A steel bar stands in an open well in a robot's base, as the last stop for the turning column. Chips must not fill the well, because in a crash the bar has to bend about 40 mm sideways in it. We need something to close the mouth round the bar without holding the bar back.

Datum is the base axis, x forward, y left. At this height the mouth has straight walls and runs from x −144 to −110 and y ±48. Its corner arcs are radius 6 about (−116, ±42) and radius 16 about (−128, ±27). The bar fills x −135.5 to −115.5 and is 15.6 mm thick, centred on y 0. It is already in place when the mouth is closed.

One piece closes the half at y > 0; the same piece, turned over, must close the other. That makes 800 a year. There is coolant mist about.

The closure must keep chips out and then give way, so I use closed-cell foam. It doesn't soak up coolant, and it crushes under a bar that bends steel.

The piece is a flat outline cut from 6 mm sheet, with no tooling. It follows the mouth's corner arcs and ends on the centre line, 48 mm from the side wall. A notch there, 20 mm long and 7.8 mm deep, takes half the bar's thickness. The split on the centre line is what lets the foam go in from the side with the bar already standing.

In front of the bar 5.5 mm of foam remains, and 8.5 mm behind it, so the two halves meet round it. Both faces are plain, so one shape serves left and right. It is glued to the wall, and it is renewed with the bar after a crash.

CAD program (CadQuery, mm):

```python
"""Stop plug. Two of them close the well's mouth round the blade."""

import math
import cadquery as cq

STOP_X = -128
STOP_Z = 108
STOP_FOOT = (25, 66, 11, 22)
STOP_BLADE, STOP_NECK_Z = (20, 18, 14, 5.5), 220  # depth, thickness at the root and at the neck, root's fillet
STOP_PLUG = 6
STOP_PLUG_Z = 184
STOP_MOUTH = [(-116, 42, 6), (STOP_X, 27, 16)]  # circles x, y, r

STOP_FRONT, STOP_ROOT_Z = STOP_X + STOP_FOOT[0] / 2, STOP_Z + STOP_FOOT[3]
STOP_BACK = STOP_FRONT - STOP_BLADE[0]

_, root, neck, _ = STOP_BLADE
thickness = round(neck + (root - neck) * (STOP_NECK_Z - STOP_PLUG_Z) / (STOP_NECK_Z - STOP_ROOT_Z), 1)

# the two circles' common tangent touches both at the same angle
(ax, ay, ra), (bx, by, rb) = STOP_MOUTH
angle = math.atan2(by - ay, bx - ax) - math.acos((ra - rb) / math.hypot(bx - ax, by - ay))
nx, ny = math.cos(angle), math.sin(angle)

plug = (
    cq.Workplane("XY")
    .moveTo(ax + ra, 0)
    .lineTo(ax + ra, ay)
    .tangentArcPoint((ax + ra * nx, ay + ra * ny), relative=False)
    .lineTo(bx + rb * nx, by + rb * ny)
    .tangentArcPoint((bx - rb, by), relative=False)
    .lineTo(bx - rb, 0)
    .close()
    .extrude(STOP_PLUG)
)

# the blade's half of the mouth
blade = (
    cq.Workplane("XY")
    .center((STOP_BACK + STOP_FRONT) / 2, 0)
    .rect(STOP_FRONT - STOP_BACK, thickness)
    .extrude(STOP_PLUG)
)

result = plug.cut(blade)
```
